A robot's first axis ends its travel against a steel lever that tips on this pin.

- Datum: the outer face of the iron boss on the base; depths run inward.
- The boss has a 24 mm reamed bore, 71 mm deep and closed at its end. A slot from 21 to 53 mm deep crosses it.
- The lever stands in the slot, 30 mm thick with a 24.25 mm hole, and tips 16° either way.
- Load: in an overrun the lever presses on the pin with about 200 kN, once. Lever and pin may then have to be changed on site.
- The pin must not wander out or stand proud of the boss.
- Wet, dusty foundry floor.
- 400 a year.

The slot leaves iron on both sides of the lever, so the pin works in double shear: 200,000 / (2 × 452 mm²) = 221 MPa. That is too much for mild steel and comfortable for quenched and tempered 42CrMo4.

Bending asks more. The iron pushes back some 5 mm beyond each edge of the slot, so the middle of the pin takes 100,000 × (16 + 5 − 7.5) = 1,350,000 N mm. With a yield point of 750 MPa the full section carries 750 × 24³ / 6 = 1,728,000 N mm, though its skin yields sooner. So the pin holds through the one overrun but may keep a slight bend, and is renewed with the lever.

The pin is a plain cylinder, 70 mm long, turned and ground to 24.03 mm. It is 0.03 mm tight in the boss, so it needs no clip or screw, while the lever's larger hole still swings freely. At 70 mm it ends flush with the outer face and reaches 17 mm into the iron beyond the slot.

Since the bore is closed, a bent lever could not be freed by driving the pin through. An M10 thread, 12 mm deep in the outer end, takes a puller. The fit presses on 36 mm of the pin with up to 106 MPa, so at a friction of 0.15 drawing it takes 106 × π × 24 × 36 × 0.15 = 43 kN. An M10 screw of class 8.8 yields at 37 kN, so the puller's screw must be of class 12.9: that yields at 63 kN, which leaves 20 kN for rust and a slight bend. Chamfers of 1 mm lead the pin into the bore.

CAD program (build123d, mm):

```python
"""Stop pin. Its outer end, flush with the boss's outer face, is at z = 0; z points outward, so depths are negative."""

import math
from collections import namedtuple
from build123d import *

X, Y, Z, O = Vector(1, 0, 0), Vector(0, 1, 0), Vector(0, 0, 1), Vector(0, 0, 0)
PITCH = {3: 0.5, 4: 0.7, 5: 0.8, 6: 1, 8: 1.25, 10: 1.5, 12: 1.75, 16: 2, 20: 2.5, 24: 3}  # ISO 261
POINT = 0.3  # length of a drill's point, in diameters
Seat = namedtuple("Seat", "way at d rise core lead spigot", defaults=(0, 0, 0))  # round face or bore; core: the hole already there
Pad = namedtuple("Pad", "way at size rise r")  # flat face or pocket with corners of radius r
Holes = namedtuple("Holes", "way spots d depth kind through sink pitch lead", defaults=(False, None, None, 0))  # sink: counterbore (d, rise); lead: chamfer of an open mouth
Round = namedtuple("Round", "outside inside edge", defaults=((), 0.8))  # turned piece: (radius, z) lines and its chamfer


def on(way, at=O, turn=0):
    """The place whose z points along way."""
    return Location(Plane(origin=at, x_dir=X if abs(way.X) < 0.01 else Y if abs(way.Y) < 0.01 else Z, z_dir=way)) * Rot(0, 0, turn)


def box(u0, u1, v0, v1, r=0):
    return [(u0, v0, r), (u1, v0, r), (u1, v1, r), (u0, v1, r)]


def centred(size, r=0, centre=(0, 0)):
    return box(centre[0] - size[0] / 2, centre[0] + size[0] / 2, centre[1] - size[1] / 2, centre[1] + size[1] / 2, r)


def steps(z, *lengths):
    """The (radius, z) line of a stepped shaft or bore: where it starts, then (diameter, where that ends)."""
    line = []
    for d, end in lengths:
        ramp = 2 * bool(line and abs(line[-1][0] - d / 2) < 0.5)  # a step too small for a shoulder
        line, z = line + [(d / 2, z + ramp), (d / 2, end)], end
    return line


def tapped(way, spots, d, depth=None, **more):
    return Holes(way, spots, d, depth or 2 * d, "tap", **more)


TIGHT = 0.03
LEVER_PIN_D = 24
STOP_PIN = Round(steps(-70, (LEVER_PIN_D + TIGHT, 0)), edge=1)
STOP_PIN_CUTS = dict(puller=tapped(Z, [O], 10, 12))


def outline(plane, corners):
    """A sketch from corners (u, v) or (u, v, radius)."""
    points, bends = [Vector(*c[:2]) for c in corners], []
    for k, (p, corner) in enumerate(zip(points, corners)):
        r = corner[2] if len(corner) > 2 else 0
        back, ahead = (points[k - 1] - p).normalized(), (points[(k + 1) % len(points)] - p).normalized()
        half = math.radians(back.get_angle(ahead)) / 2
        bends.append([p + back * (r / math.tan(half)), p + (back + ahead).normalized() * (r / math.sin(half) - r), p + ahead * (r / math.tan(half))] if r else [p])
    edges = []
    for bend, after in zip(bends, bends[1:] + bends[:1]):
        if len(bend) > 1:
            edges.append(Edge.make_three_point_arc(*bend))
        if (after[0] - bend[-1]).length > 1e-6:
            edges.append(Edge.make_line(bend[-1], after[0]))
    return plane.location * Face(Wire(edges))


def spun(profile, way=Z, at=O, mode=Mode.ADD):
    """Revolves a (radius, height) profile about way."""
    radial = -Z if abs(way.Z) < 0.5 else X
    return revolve(outline(Plane(origin=at, x_dir=radial, z_dir=radial.cross(way)), profile), Axis(at, way), mode=mode)


def chamfered(piece):
    """Outside and inside lines of a turned piece, with its square outer corners broken."""
    outside, inside = list(piece.outside), list(piece.inside)
    bottom, top = outside[0][1], outside[-1][1]
    lines = []
    for line, sense in ((outside, 1), (inside, -1)):
        if not line:
            lines.append([])
            continue
        first, last = ((0 if sense > 0 or z != limit else 1000, z) for z, limit in ((line[0][1], bottom), (line[-1][1], top)))
        path, broken = [Vector(*p) for p in (first, *line, last)], []
        for a, b, c in zip(path, path[1:], path[2:]):
            u, v = (b - a).normalized(), (c - b).normalized()
            size = min(piece.edge, (b - a).length * 0.4, (c - b).length * 0.4)
            broken += [b - u * size, b + v * size] if u.cross(v).Z * sense > 0.999 else [b]
        lines.append([(p.X, p.Y) for p in broken])
    return lines


def turned(piece):
    """Revolves a turned piece about z."""
    for line, mode in zip(chamfered(piece), (Mode.ADD, Mode.SUBTRACT)):
        if line:
            spun([(0, line[0][1]), *line, (0, line[-1][1])], mode=mode)


def tap_drill(holes):
    return round(holes.d - (holes.pitch or PITCH[holes.d]) + 0.01, 1)


def drilled(holes):
    """Diameter and full depth of the drill that starts a hole."""
    if holes.kind == "tap":
        return tap_drill(holes), holes.depth + 2.5 * (holes.pitch or PITCH[holes.d])
    if holes.kind == "ream":
        return round(holes.d) - 0.2, holes.depth + 1.5
    if holes.kind == "full ream":  # down to the drill's cone
        return holes.d - 0.25, holes.depth
    return holes.d, holes.depth + 0.5 * holes.through


def cutters(cut):
    """The room that a machined feature takes out."""
    if isinstance(cut, Pad):
        return [Solid.extrude(outline(Plane(on(cut.way, cut.at)), centred(cut.size, cut.r)), cut.way * cut.rise)]
    r = cut.d / 2
    if isinstance(cut, Seat):
        spots, s, lead, top = [cut.at], cut.spigot / 2, cut.lead, cut.rise
        if s:
            line = [(s, 0), (r, 0), (r, top + 0.5)] + ([(s - lead - 0.5, top + 0.5), (s, top - lead)] if lead else [(s, top + 0.5)])
        else:
            line = [(0, 0), (r, 0)] + ([(r, top - lead), (r + lead + 0.5, top + 0.5), (0, top + 0.5)] if lead else [(r, top), (0, top)])
    else:
        spots, (d, depth) = cut.spots, drilled(cut)
        line = [(0, -depth - POINT * d), (d / 2, -depth)] + ([(d / 2, -cut.depth)] * (depth > cut.depth) + [(r, -cut.depth)]) * (d < cut.d)
        line += [(r, 0), (cut.sink[0] / 2, 0), (cut.sink[0] / 2, cut.sink[1]), (0, cut.sink[1])] if cut.sink else [(r, -cut.lead), (r + cut.lead + 0.5, 0.5), (0, 0.5)] if cut.lead else [(r, 0.5), (0, 0.5)]
    tool = Solid.revolve(outline(Plane.XZ, line), 360, Axis.Z)
    return [on(cut.way, p) * tool for p in spots]


def machine(cuts):
    """Cuts faces and seats one after another, then all holes."""
    for cut in cuts.values():
        if not isinstance(cut, Holes):
            add(cutters(cut), mode=Mode.SUBTRACT)
    holes = [tool for cut in cuts.values() if isinstance(cut, Holes) for tool in cutters(cut)]
    if holes:
        add(holes, mode=Mode.SUBTRACT)


with BuildPart() as pin:
    turned(STOP_PIN)
    machine(STOP_PIN_CUTS)

result = pin.part
```
